This slide leads a 10 mm hose from a survey boat's reel down through the deck, sweeping 340 mm between brackets 410 mm apart. Positions are from the main rod's axis.

- Main rod 16 mm, inside a 22 mm plastic sleeve on which a sheave (122 × 20 mm) turns.
- Second 16 mm rod: 80 aft, 48 down.
- Lead screw 8 mm: 82 aft, level; flange nut with two screws on a 16 mm circle.
- Hose: arrives level from aft, falls 55 ahead, pulls up to 250 N and may trail any way.
- Brackets: stand on the deck, 81 down, and end 19 ahead.
- Deck frame's underside: 133 down.
- A 60 mm weight with a 45° shoulder parks under the hose exit.
- M12 sensors watch the sheave at 40 mm radius and the 16 mm hose fitting 94 down.
- An 8 mm steel target, 45 aft and 45 down, faces port.

Fifty a year, wet and salty.

So many axes and a trumpet in one body would mean a mould or several joined pieces. At fifty a year I sinter it whole in PA12 and ream only the 22 mm seat.

The sweep leaves 70 mm along the rods. Only the bell, about 115 mm wide, and the sheave's sensor stand out further: the bell does so below the deck frame, the sensor ahead of the brackets. Two 5 mm cheeks hold the sheave with 0.5 mm of play each side. The hose's two pulls combine to about 350 N through the main rod's axis, so a plumb hose does not twist the slide. The second rod takes the twist when a trailing hose leans on the outlet, in a hole drawn out by 1.5 mm toward the main rod to forgive spacing errors.

The hose leaves through a 22 mm throat and a bell of 40 mm radius. The lip turns past level at 147 mm down, below the deck frame, so a trailing hose bends over a curve and meets no edge. The weight's shoulder seats in the same bell.

Holes for two bolts at 67 mm radius take keepers for a slack hose. Hexagon pockets hold the sensors' inner nuts.

The part in FreeCAD (millimetres):

```python
"""Carriage. z runs along the rods, to port, and y up. The sheave turns between two cheeks, which the fairlead's block and the nut's block join."""

import math
import FreeCAD as App
import Part
from FreeCAD import Vector

SIDES = (-1, 1)  # along z: starboard, port
UP = Vector(0, 0, 1)  # along z, so to port on this part
DOWN = Vector(0, 0, -1)  # and to starboard
AFT = Vector(1, 0, 0)
FORE = Vector(-1, 0, 0)
CLEAR = {3: 3.4, 4: 4.5, 5: 5.5, 6: 6.6, 8: 9, 12: 12.5}  # ISO 273, but closer for M12


def sind(a): return math.sin(math.radians(a))


def cosd(a): return math.cos(math.radians(a))


ROD_D = 16
STEADY_AT, SCREW_AT, HOME_AT = (80, -48), (82, 0), (45, -45)  # second rod, lead screw and home sensor: aft and up from the main rod's axis
CARRIAGE_T, CARRIAGE_WALL, CARRIAGE_BACK, NUT_RECESS, NUT_PCD = 70, 5, 98, 7, 16
SHEAVE_R, SHEAVE_RIM, SHEAVE_W, SHEAVE_PLAY, AXLE_D, COUNT_R, COUNT_ANGLE = 55, 61, 20, 0.5, 22, 40, 160
KEEPER_R = 67
KEEPER_ANGLES = (100, 160)
THROAT_AT, THROAT_R, DOCK_SENSOR_AT, DOCK_BOSS = 50, 11, 94, 32  # the fairlead's throat, down from the sheave's axis; the dock sensor sees the hose tail through its wall
MOUTH_AT, MOUTH_R, MOUTH_WALL, MOUTH_TURN = 107, 40, 6.5, 95  # its bell opens past the level, below the deck frame, so a hose that trails any way meets no edge


def cylinder(point, along, d, length):
    return Part.makeCylinder(d / 2, length, Vector(*point), along)


def around(radius, angles):
    return [(radius * cosd(a), radius * sind(a)) for a in angles]


SENSOR_AF = 17
TARGET_D, TARGET_L = 8, 10  # flush steel pins that the inductive sensors see


def sensor_hole(seat, along, depth, wall, corner):
    """The sensor's two nuts clamp a wall; the inner one lies in a hexagon pocket."""
    centre = Vector(*seat) + along * wall
    to_corner = corner * ((SENSOR_AF / 2 + 0.2) / cosd(30))
    points = [centre + App.Rotation(along, 60 * i).multVec(to_corner) for i in range(6)]
    pocket = Part.Face(Part.makePolygon(points + points[:1])).extrude(along * (depth - wall))
    return [cylinder(seat, along, 12.4, depth), pocket]


NUT_SCREWS = [(SCREW_AT[0] + x, SCREW_AT[1] + y) for x, y in around(NUT_PCD / 2, (90, 270))]
NUT_SEAT, NUT_RECESS_D = CARRIAGE_T / 2 - NUT_RECESS, 24
CHEEK_IN, CHEEK_OUT = SHEAVE_W / 2 + SHEAVE_PLAY, SHEAVE_W / 2 + SHEAVE_PLAY + CARRIAGE_WALL
KEEPERS, COUNTER_AT, COUNTER_SEAT = around(KEEPER_R, KEEPER_ANGLES), around(COUNT_R, [COUNT_ANGLE])[0], CHEEK_OUT + CARRIAGE_WALL
HOME_TARGET, DOCK_SEAT, COUNTER_WALL, DOCK_WALL = (*HOME_AT, CARRIAGE_T / 2), (DOCK_BOSS - SHEAVE_R, -DOCK_SENSOR_AT, 0), 5.5, 4  # the dock sensor is unshielded, so its head stands clear of its nuts


def fairlead():
    """Down along z from the sheave's axis: a throat, and a bell with a round lip that a trailing hose bends over and the weight seats in."""
    def on_bell(r, a):
        return Vector(THROAT_R + MOUTH_R + r * cosd(a), 0, MOUTH_AT + r * sind(a))

    end = 180 - MOUTH_TURN
    middle = 180 - MOUTH_TURN / 2
    back_r = MOUTH_R - MOUTH_WALL
    face = [on_bell(MOUTH_R, a) for a in (180, middle, end)]
    back = [on_bell(back_r, a) for a in (end, middle, 180)]
    lip = on_bell(MOUTH_R - MOUTH_WALL / 2, end) + Vector(sind(end), 0, -cosd(end)) * (MOUTH_WALL / 2)
    inner = Vector(THROAT_R, 0, THROAT_AT)
    outer = Vector(THROAT_R + MOUTH_WALL, 0, THROAT_AT)
    profile = Part.Wire([
        Part.Arc(*face).toShape(),
        Part.Arc(face[2], lip, back[0]).toShape(),
        Part.Arc(*back).toShape(),
        Part.LineSegment(back[2], outer).toShape(),
        Part.LineSegment(outer, inner).toShape(),
        Part.LineSegment(inner, face[0]).toShape(),
    ])
    return Part.Face(profile).revolve(Vector(0, 0, 0), Vector(0, 0, 1), 360)


def slot(point, travel, d, angle):
    """A slot through the whole carriage, centred on the point."""
    c, r, z = travel / 2, d / 2, -CARRIAGE_T
    outline = Part.Wire([
        Part.LineSegment(Vector(-c, -r, z), Vector(c, -r, z)).toShape(),
        Part.Arc(Vector(c, -r, z), Vector(c + r, 0, z), Vector(c, r, z)).toShape(),
        Part.LineSegment(Vector(c, r, z), Vector(-c, r, z)).toShape(),
        Part.Arc(Vector(-c, r, z), Vector(-c - r, 0, z), Vector(-c, -r, z)).toShape(),
    ])
    opening = Part.Face(outline).extrude(UP * (2 * CARRIAGE_T))
    opening.rotate(Vector(0, 0, 0), UP, angle)
    opening.translate(Vector(*point, 0))
    return opening


trumpet = fairlead()
trumpet.Placement = App.Placement(Vector(-SHEAVE_R, 0, 0), App.Rotation(Vector(0, 0, 1), Vector(0, -1, 0)))

side = [(-72, -MOUTH_AT), (-26, -MOUTH_AT), (-26, -80), (0, -62), (CARRIAGE_BACK, -62), (CARRIAGE_BACK, 14), (5, 74), (-25, 74), (-72, 32)]
points = [Vector(x, y, -CHEEK_OUT) for x, y in side]
carriage = Part.Face(Part.makePolygon(points + points[:1])).extrude(UP * (2 * CHEEK_OUT))
carriage = carriage.makeFillet(12, [e for e in carriage.Edges if e.BoundBox.ZLength > CHEEK_OUT])

# room for the sheave
room_x = SHEAVE_RIM + 1.5
room_low = SHEAVE_RIM + 4 - THROAT_AT
carriage = carriage.cut(Part.makeBox(4 * SHEAVE_RIM, 4 * SHEAVE_RIM, 2 * CHEEK_IN, Vector(room_x - 4 * SHEAVE_RIM, -THROAT_AT, -CHEEK_IN)))
carriage = carriage.cut(Part.makeBox(SHEAVE_RIM + 40, room_low, 2 * CHEEK_IN, Vector(room_x - SHEAVE_RIM - 40, -THROAT_AT - room_low, -CHEEK_IN)))
carriage = carriage.removeSplitter()

carriage = carriage.fuse(trumpet).removeSplitter()
bosses = [cylinder(DOCK_SEAT, FORE, 25, DOCK_BOSS / 2)]
for (x, y), d in ((STEADY_AT, 26), (SCREW_AT, 30)):
    bosses.append(cylinder((x, y, -CARRIAGE_T / 2), UP, d, CARRIAGE_T))
for e in SIDES:
    bosses.append(cylinder((0, 0, e * CHEEK_OUT), UP * e, AXLE_D + 10, CARRIAGE_T / 2 - CHEEK_OUT))
bosses.append(cylinder((*HOME_AT, CHEEK_OUT), UP, 14, CARRIAGE_T / 2 - CHEEK_OUT))
bosses.append(cylinder((*COUNTER_AT, CHEEK_OUT), UP, 26, CARRIAGE_WALL))
for boss in bosses:
    carriage = carriage.fuse(boss)
carriage = carriage.removeSplitter()

bores = [cylinder((-SHEAVE_R, -MOUTH_AT, 0), Vector(0, 1, 0), 2 * THROAT_R, MOUTH_AT - THROAT_AT)]
bores.append(slot(STEADY_AT, 1.5, ROD_D + 0.4, math.degrees(math.atan(STEADY_AT[1] / STEADY_AT[0]))))
bores.append(cylinder((*SCREW_AT, -CARRIAGE_T), UP, 2 * 5.3, 2 * CARRIAGE_T))
for x, y in KEEPERS:
    bores.append(cylinder((x, y, -CARRIAGE_T), UP, CLEAR[5], 2 * CARRIAGE_T))
bores.append(cylinder((*SCREW_AT, NUT_SEAT), UP, NUT_RECESS_D, NUT_RECESS))
for x, y in NUT_SCREWS:
    bores.append(cylinder((x, y, NUT_SEAT), DOWN, 2.3, 12))
bores.append(cylinder(HOME_TARGET, DOWN, TARGET_D + 0.3, TARGET_L))
bores += sensor_hole((*COUNTER_AT, COUNTER_SEAT), DOWN, COUNTER_SEAT - CHEEK_IN, COUNTER_WALL, AFT)
bores += sensor_hole(DOCK_SEAT, FORE, DOCK_BOSS, DOCK_WALL, UP)
bores.append(cylinder((0, 0, CARRIAGE_T / 2), DOWN, AXLE_D, CARRIAGE_T + 2))
for bore in bores:
    carriage = carriage.cut(bore)

result = carriage.removeSplitter()
Part.show(result)
```
